An air-driven punch turns a short lever inside a steel column. The lever rocks on this pin; an identical one carries the tail of the air cylinder.

- The column's two sides are 4 mm thick, 60 mm apart inside, with 16 mm reamed holes in line.
- The lever is 10 mm wide, runs midway between them and has a lined bush of 16.03 mm bore.
- Collars of 16 mm bore fill the space on both sides of the lever and are fixed to the pin by set screws.
- A plastic cap over the column's nose lies 0.15 mm outside each column side and ends 27 mm in front of this pin.
- Worst load: 8.8 kN from the lever at stall. It rocks through 19° about once a second.
- The pin is pushed in from the side after the lever is in place. 120 a year.

Bending decides the material. Between the middles of the column sides the span is 64 mm, with 8.8 kN on the central 10 mm. That gives 130 N m, or about 325 MPa in a 16 mm pin if the collars give no help. Mild steel would bend. 42CrMo4, hardened and tempered to 40 HRC, has about three times that strength and also resists wear in the bush.

The shape stays as plain as possible. The pin is 68 mm long, flush with the column's outer faces, so nothing stands out there to catch a hand or a sleeve. It has no head or groove, since the collars locate it sideways.

The diameter is 15.97 mm: 0.03 mm free in the column holes, so it can be pushed in by hand, and 0.06 mm in the bush. Bar is faced and given 0.5 mm chamfers, hardened, then ground centreless.

The model, in CadQuery:

```python
"""Pivot pin."""

import cadquery as cq

EDGE = 0.5  # chamfer of turned ends
COLUMN_X = 30
SIDE_T = 4
PIVOT_D = 16

PIVOT_X = COLUMN_X + SIDE_T

result = (
    cq.Workplane("XY")
    .workplane(offset=-PIVOT_X)
    .circle((PIVOT_D - 0.03) / 2)
    .extrude(2 * PIVOT_X)
    .faces("|Z")
    .edges()
    .chamfer(EDGE)
)
```
